Between a sideboard's top and bottom, 695 apart, stands an upright with drawers on its left and a cupboard on its right. Measure from mid-height and the case's mid-depth. It runs from the drawer fronts' face, 231 forward, to the back panel, 234 behind. Top and bottom have holes for 8 × 30 dowels, 16 deep, at 155 and 35 forward and 85 and 205 behind. Four drawer slides sit at heights ±86.5 and ±259.5, on 3.5 mm screws 14.8 deep at 174 and 46 forward and 82 behind; a child on an open drawer loads one with 720 N down and 510 N up. On the right, 5 × 20 pins, half their length in the upright, carry a 200 N shelf at height -63, movable by 32 either way, at 148 forward and 204 behind. A wall strap's 4 mm screw enters the rear edge 22.5 mm at height 302.5. Yearly need: 500.

I make it of edge-glued oak, 20 mm thick, with the grain upright so that it swells in depth like the case around it. Sawn to 695 × 465, it fills the space between the drawer fronts' plane and the back.

The thickness is shared by holes from both faces. Slide pilots go 16.5 mm in from the left and leave 3.5; pin holes go 10 mm in from the right. Together that is more than 20, so they must never meet. The nearest pair lies 27 mm apart.

Three pin holes at 32 mm pitch give the shelf its middle height and one step each way. The ends are drilled in a jig for the dowels, 8 mm and 16 deep. The strap screw gets a 2.8 mm pilot, 24 deep, in the middle of the rear edge. Long edges are rounded to 1.5 mm.

CAD program (CadQuery, mm):

```python
"""Divider, lying flat: X runs up from mid-height, Y back from the case's mid-depth, and the face z = 0 looks to the right."""

import cadquery as cq

DEPTH = 480
HEIGHT = 930
CLEARANCE = 185
PANEL = 25
BOARD = 20
EASE = 1.5
SETBACK = 9
PLY = 6
DOWEL_D = 8
DOWEL_HOLE = 16
DOWEL_YS = (-155, -35, 85, 205)
CASE_H = HEIGHT - CLEARANCE
INNER_H = CASE_H - 2 * PANEL
MID = CLEARANCE + CASE_H / 2
FACE, REAR = SETBACK - DEPTH / 2, DEPTH / 2 - PLY
STRAP_Z = 860
STRAP_SCREW_L = 30
LEFT_SHELF = 513
SHELF_Y = 28
PIN_D = 5
PIN_L = 20
PIN_PITCH = 32
PIN_SPAN = 352
NOTCH = 4
PIN_DROP = BOARD - NOTCH + PIN_D / 2
PILOT_D = 2.5
PILOT = 16.5
BASE_PILOT_D = 2.8
FRONT_H = 170
DRAWERS = 4
SLIDE_SETBACK = 2
SLIDE_HOLES = (35, 163, 291)  # from its front end, in the 32 mm system
DRAWER_PITCH = FRONT_H + (INNER_H - DRAWERS * FRONT_H) / (DRAWERS + 1)
DRAWER_ZS = [((DRAWERS - 1) / 2 - k) * DRAWER_PITCH for k in range(DRAWERS)]
SLIDE_Y = FACE + BOARD + SLIDE_SETBACK
RUNNER_PILOTS = [(z, SLIDE_Y + x) for z in DRAWER_ZS for x in SLIDE_HOLES]


def board(length, width, thickness, ease=0, y=0):
    """A planed board on z = 0, its long edges eased."""
    blank = cq.Workplane("XY", origin=(0, y, 0)).box(length, width, thickness, centered=(True, True, False))
    return blank.edges("|X").fillet(ease) if ease else blank


def holes(plane, origin, points, d, depth):
    """Drill bodies from a plane, along its normal or, with a negative depth, against it."""
    return cq.Workplane(plane, origin=origin).pushPoints(points).circle(d / 2).extrude(depth)


def pin_holes(shelf_top):
    return [(shelf_top - PIN_DROP - MID + k * PIN_PITCH, SHELF_Y + s * PIN_SPAN / 2) for s in (-1, 1) for k in (-1, 0, 1)]


dowels = [(y, 0) for y in DOWEL_YS]

panel = (
    board(INNER_H, REAR - FACE, BOARD, EASE, (REAR + FACE) / 2)
    .cut(holes("YZ", (-INNER_H / 2, 0, BOARD / 2), dowels, DOWEL_D, DOWEL_HOLE))
    .cut(holes("YZ", (INNER_H / 2, 0, BOARD / 2), dowels, DOWEL_D, -DOWEL_HOLE))
    .cut(holes("XY", (0, 0, BOARD), RUNNER_PILOTS, PILOT_D, -PILOT))
    .cut(holes("XY", (0, 0, 0), pin_holes(LEFT_SHELF), PIN_D, PIN_L / 2))
    .cut(holes("XZ", (STRAP_Z - MID, REAR, BOARD / 2), [(0, 0)], BASE_PILOT_D, STRAP_SCREW_L - PLY))
)

result = panel
```
